A holding brake squeezes a turning disc with 180 N, and this fixed plate is what the disc is squeezed against. From its friction face, the disc's lining touches it between 38 and 46 mm across, and the disc's 32 mm boss reaches 3.5 mm past that face. Three spacers, 5.5 mm across, meet the same face on a 53 mm circle at 30°, 150° and 270°, each with an M3 screw through it; the plate takes 1.5 N m, the wire ends of the motor's winding lie 5.7 mm behind the friction face, and the brake has a 68 mm housing bore round it with leads along the wall. The order is for 3,000 a year.

There is little depth: plate and screw heads must fit into 5.7 mm. With 2 mm of steel and 1.65 mm button heads the stack is 3.65 mm, and 2 mm stays free in front of the wire ends.

The friction face needs to be flat and the spacers need a true seat, so the plate is laser-cut from S235 over thickness and ground on both sides, then nickel-plated.

A 35 mm bore gives the turning boss 1.5 mm all round and still backs the whole lining. The 60 mm outside covers the spacers fully and leaves 4 mm to the housing for the leads.

The screw holes are 3.4 mm. Each screw carries only 1,500 / (3 x 26.5) = 19 N of braking force, which the clamped joint holds by friction. How far 2 mm of steel bends between three supports is still to be measured.

CAD program (CadQuery, mm):

```python
"""Counterplate."""

import cadquery as cq
import math

CLEAR = {3: 3.4, 4: 4.5, 6: 6.6}
BRAKE_D = 60
BRAKE_CIRCLE = 53
SPACER_ANGLES = (30, 150, 270)
COUNTER_T, COUNTER_BORE = 2, 35


def polar(radius, angle):
    return radius * math.cos(math.radians(angle)), radius * math.sin(math.radians(angle))


def on_circle(diameter, angles):
    return [polar(diameter / 2, a) for a in angles]


result = (
    cq.Workplane("XY")
    .circle(BRAKE_D / 2)
    .circle(COUNTER_BORE / 2)
    .pushPoints(on_circle(BRAKE_CIRCLE, SPACER_ANGLES))
    .circle(CLEAR[3] / 2)
    .extrude(COUNTER_T)
)
```
